- This plug closes the oil thermostat's bore in a compressor's aluminium manifold. The thermostat's wax element pushes off from it to move its sleeve.
- Measured inward from the manifold's face:
  - mouth narrowing from 33.6 to 31.8 mm over the first 2.5 mm, then 31.8 to a depth of 6.5
  - thread M30 × 1.5 from 6.5 to 17
  - the element's pin, 10 mm across, needs its rest at 14.5, on the axis
- Seal: O-ring 27 × 3, in the 31.8 bore.
- The pin presses with up to about 105 N, from the return spring. Oil at up to 11.5 bar acts on the sealed bore.
- Oil at 75 to 90 °C in service, 115 °C at most.
- It is unscrewed to change the element.
- 800 compressors a year, one cap each.

The cap has to hold oil pressure and give the wax element a fixed point. It needs no hollow, so it is a solid plug turned from C360 brass, with its hexagon milled after.

It reaches 14.5 mm into the manifold and ends in a flat 27 mm across, on which the 10 mm pin rests. That length sets the element's position, so the head is screwed down metal to metal on the manifold's face.

Pressure gives 1.15 × π × 15.9² = 913 N; with the pin it is about 1020 N. Some 5 mm of full thread carry it at 1020 / (π × 30 × 2.5) = 4.3 MPa in shear.

The O-ring lies in a 27 mm neck, 4 mm wide, ahead of the thread. There it has a gap of 2.4 mm, so its cord is squeezed by 20%. A 31.5 mm collar keeps it out of the tapered mouth, where it would be loose.

The hexagon, 36 across flats and 8 high, covers the 33.6 mm mouth.

CAD program (build123d, mm):

```python
"""Thermostat cap. z = 0 lies on the manifold's face and z points out of the bore, so the brief's depths are negative here."""

import math
from build123d import *

RIGHT = (1, 0, 0)
FRONT = (0, 1, 0)
REAR = (0, -1, 0)
UP = (0, 0, 1)
CENTRE = (0, 0)


def seat(point, out=UP, toward=None):
    """A place whose z points along out and whose x points toward."""
    return Plane(origin=point, z_dir=out, x_dir=toward).location


M12F, M16F, M22F, M25F, M30F, M35F, M36F, M39F, M40F, M50F = [(d, 1.5) for d in (12, 16, 22, 25, 30, 35, 36, 39, 40, 50)]
MOTOR_X, MOTOR_Y, MOTOR_Z = -158, -170, 358
SHAFT_L = 110
GEAR_X = -SHAFT_L
WHEEL_HUB = 46
INTAKE_AT, INTAKE_PAD_Z = (-177, -25), 162
CYLINDER_Z = 112
INTAKE_H = 152
PISTON_Z = CYLINDER_Z + 28
PISTON_SEAL_Z = -2
SOLENOID_Y = -50
PILOT_HOLES = [(-10, CYLINDER_Z + 3), (-10, PISTON_Z + 4.5), (-10, 69)]  # control air to shut and to open, scavenged oil
PILOT_SEAL, PILOT_RECESS = (5, 1.5), (8.1, 1.15)  # an O-ring round each of these ways, and its recess in the valve's foot
VESSEL_X = -20
VESSEL_Y = 235
SHELL_Z1 = 697
HEAD_H = 62
NECK_H = 26
NECK_Z = SHELL_Z1 + HEAD_H + NECK_H
VALVE_Z = 50
VALVE_SEAT_Y = -140
VALVE_END_Y = -205
SHUTTER_T = 5
CAP_REACH = 14.5
RING_LEAD = 2.5
THERMOSTAT_CAP_HEAD = (36, 8)
THERMOSTAT_Z = 21
THERMOSTAT_Y1 = 145
DRIVE = Pos(MOTOR_X, MOTOR_Y, MOTOR_Z)
INTAKE = DRIVE * Pos(*INTAKE_AT, INTAKE_PAD_Z)
VESSEL = Pos(VESSEL_X, VESSEL_Y, 0)
MANIFOLD = VESSEL * Pos(0, 0, NECK_Z)


def on_shaft(x, centre=CENTRE, turn=0):
    """On an axis of the drive, with z along +x."""
    return DRIVE * seat((x, *centre), RIGHT, FRONT) * Rot(0, 0, turn)


def in_valve(y):
    """On the axis of the minimum pressure valve, with z toward its cap."""
    return MANIFOLD * seat((0, y, VALVE_Z), REAR, UP)


VALVE_CAP, THERMOSTAT_CAP = in_valve(VALVE_END_Y), MANIFOLD * seat((0, THERMOSTAT_Y1, THERMOSTAT_Z), FRONT, RIGHT)
GROOVE_W = 4
GROOVE_H = 2.4
SLEEVE_RING_Z, PISTON_RING_Z = 52, 30
CAP_NECK = RING_LEAD + GROOVE_W  # from a cap's head to its thread
O_RINGS = {
    "Neck O-ring": (77, 3, MANIFOLD * Pos(0, 0, -GROOVE_H / 2)),
    "Intake flange O-ring": (85, 3, INTAKE * Pos(0, 0, GROOVE_H / 2)),
    "Intake piston O-ring": (44.5, 3, INTAKE * Pos(0, 0, PISTON_Z + PISTON_SEAL_Z)),
    "Intake cap O-ring": (56, 3, INTAKE * Pos(0, 0, INTAKE_H - GROOVE_H / 2)),
    "Valve piston O-ring": (26.5, 3, in_valve(VALVE_SEAT_Y - SHUTTER_T - PISTON_RING_Z)),
    "Valve cap O-ring": (33, 3, VALVE_CAP * Pos(0, 0, GROOVE_W / 2 - CAP_NECK)),
    "Thermostat cap O-ring": (27, 3, THERMOSTAT_CAP * Pos(0, 0, GROOVE_W / 2 - CAP_NECK)),
    "Sleeve O-ring": (41.5, 2, on_shaft(GEAR_X + WHEEL_HUB + SLEEVE_RING_Z)),
    "Solenoid O-ring": (*PILOT_SEAL, *[INTAKE * seat((x, SOLENOID_Y - PILOT_RECESS[1] / 2, z), REAR) for x, z in PILOT_HOLES]),
}


def across(axis, at=0):
    """The sketch plane at that height, and the way in which heights rise."""
    if isinstance(axis, Plane):
        return axis.offset(at), axis.z_dir
    plane, way = {"x": (Plane.YZ, RIGHT), "y": (Plane.XZ, FRONT), "z": (Plane.XY, UP)}[axis]
    return Plane(origin=Vector(way) * at, x_dir=plane.x_dir, z_dir=plane.z_dir), Vector(way)


def rounded_path(points, radii, close=False):
    """Straight lines through the points, with a tangent arc at each corner that has a radius. A negative one is a chamfer."""
    points, stations = [Vector(p) for p in points], []
    for k, (corner, radius) in enumerate(zip(points, radii)):
        if not radius or not close and k in (0, len(points) - 1):
            stations.append((corner,))
            continue
        back, on = (points[k - 1] - corner).normalized(), (points[(k + 1) % len(points)] - corner).normalized()
        if radius < 0:
            stations += [(corner - back * radius,), (corner - on * radius,)]
            continue
        half = math.radians(back.get_angle(on)) / 2
        crown = corner + (back + on).normalized() * (radius / math.sin(half) - radius)
        stations.append((corner + back * (radius / math.tan(half)), crown, corner + on * (radius / math.tan(half))))
    edges = []
    for k, here in enumerate(stations):
        if len(here) == 3:
            edges.append(Edge.make_three_point_arc(*here))
        there = stations[(k + 1) % len(stations)]
        if (close or k + 1 < len(stations)) and (there[0] - here[-1]).length > 1e-6:
            edges.append(Edge.make_line(here[-1], there[0]))
    return Wire(edges)


def outline_face(outline):
    """A face from corners (u, v) or (u, v, radius)."""
    return Face(rounded_path([p[:2] for p in outline], [p[2] if len(p) > 2 else 0 for p in outline], close=True))


def hexagon(flats, start, end, mode=Mode.ADD):
    with BuildSketch(Plane.XY.offset(start)) as section:
        RegularPolygon(flats / 2, 6, major_radius=False)
    extrude(section.sketch, amount=end - start, mode=mode)


def turned(profile, axis="z", centre=CENTRE, mode=Mode.ADD):
    """A profile of (radius, height) or (radius, height, fillet), revolved."""
    plane, way = across(axis)
    origin = plane.from_local_coords(centre)
    half = Plane(origin=origin, x_dir=plane.x_dir, z_dir=plane.x_dir.cross(way))
    revolve(half * outline_face(profile), Axis(origin, way), mode=mode)


def threaded_end(thread, shoulder, tip, neck=None):
    """The corners of a male thread, from the relief at its shoulder to its chamfered tip. neck: the relief's diameter and width."""
    radius, way = thread[0] / 2, math.copysign(1, tip - shoulder)
    d, width = neck or (thread[0] - round(1.5 * thread[1], 1), math.ceil(1.3 * thread[1]))
    relief, rise = shoulder + way * width, way * (radius - d / 2)
    return [(d / 2, shoulder), (d / 2, relief), (radius, relief + rise), (radius, tip - rise), (d / 2, tip)]


def sealing_d(seal):
    return O_RINGS[seal][0] + 2 * GROOVE_H


def screw_cap(head, thread, seal):
    """A hexagon plug with its O-ring in the thread's relief; a collar carries the ring past the bore's lead-in."""
    flats, high = head
    corner, collar = round(0.57 * flats, 1), sealing_d(seal) / 2 - 0.15
    turned([(0, -CAP_REACH), *threaded_end(thread, -RING_LEAD, -CAP_REACH, (O_RINGS[seal][0], GROOVE_W))[::-1], (collar, -RING_LEAD), (collar, 0),
            (corner, 0), (corner, high - 2), (flats / 2 - 0.5, high), (0, high)])
    hexagon(flats, -CAP_REACH, high, Mode.INTERSECT)


with BuildPart() as cap:
    screw_cap(THERMOSTAT_CAP_HEAD, M30F, "Thermostat cap O-ring")

result = cap.part
```
